This piece joins a gas cabinet to the building's extraction. Twelve a year.

Start from the outer face of the cabinet's rear wall: 1.5 mm sheet steel with a 96 mm hole. The machine's rear panel has its outer face 50 mm further out, and the piece passes through a 104 mm hole in it. Outside, the building's fitter pushes a flexible duct of 100 mm bore over the end and tightens a hose clamp, which needs at least 30 mm. The end may stand up to 60 mm beyond the panel.

It carries 50 m³/h of air that may hold a little hydrogen or methane, at slightly less than room pressure. The joint to the cabinet must be tight and permanent. The only load is the fitter's push and the duct's weight. The cabinet is painted after assembly.

A plain tube does all of this. The duct's bore fixes the outside at 100 mm. With a 2 mm wall the inside is 96, the same as the hole in the cabinet, so the tube stands round the hole without a step and is welded to the wall.

At 50 m³/h the air moves at only 1.9 m/s, so neither the bore nor the square end needs refining. The 2 mm wall welds well to 1.5 mm sheet and does not dent under a hose clamp.

The length is 90 mm: 50 to the panel's outer face and 40 beyond it for duct and clamp. In the panel's hole it has 2 mm of play all round, which takes up the cabinet's tolerance.

I saw it from S235 tube, since the cabinet is steel too. It is tumbled so that the end does not cut the duct, then welded and powder-coated with the cabinet.

The model, in OpenSCAD:

```openscad
// Exhaust spigot.

$fn = 192;

DUCT_D = 100;
DUCT_WALL = 2;
DUCT_L = 90;

eps = 0.01;

module sleeve(outer, inner, length) {
    difference() {
        cylinder(d = outer, h = length);
        translate([0, 0, -eps])
            cylinder(d = inner, h = length + 2 * eps);
    }
}

sleeve(DUCT_D, DUCT_D - 2 * DUCT_WALL, DUCT_L);
```
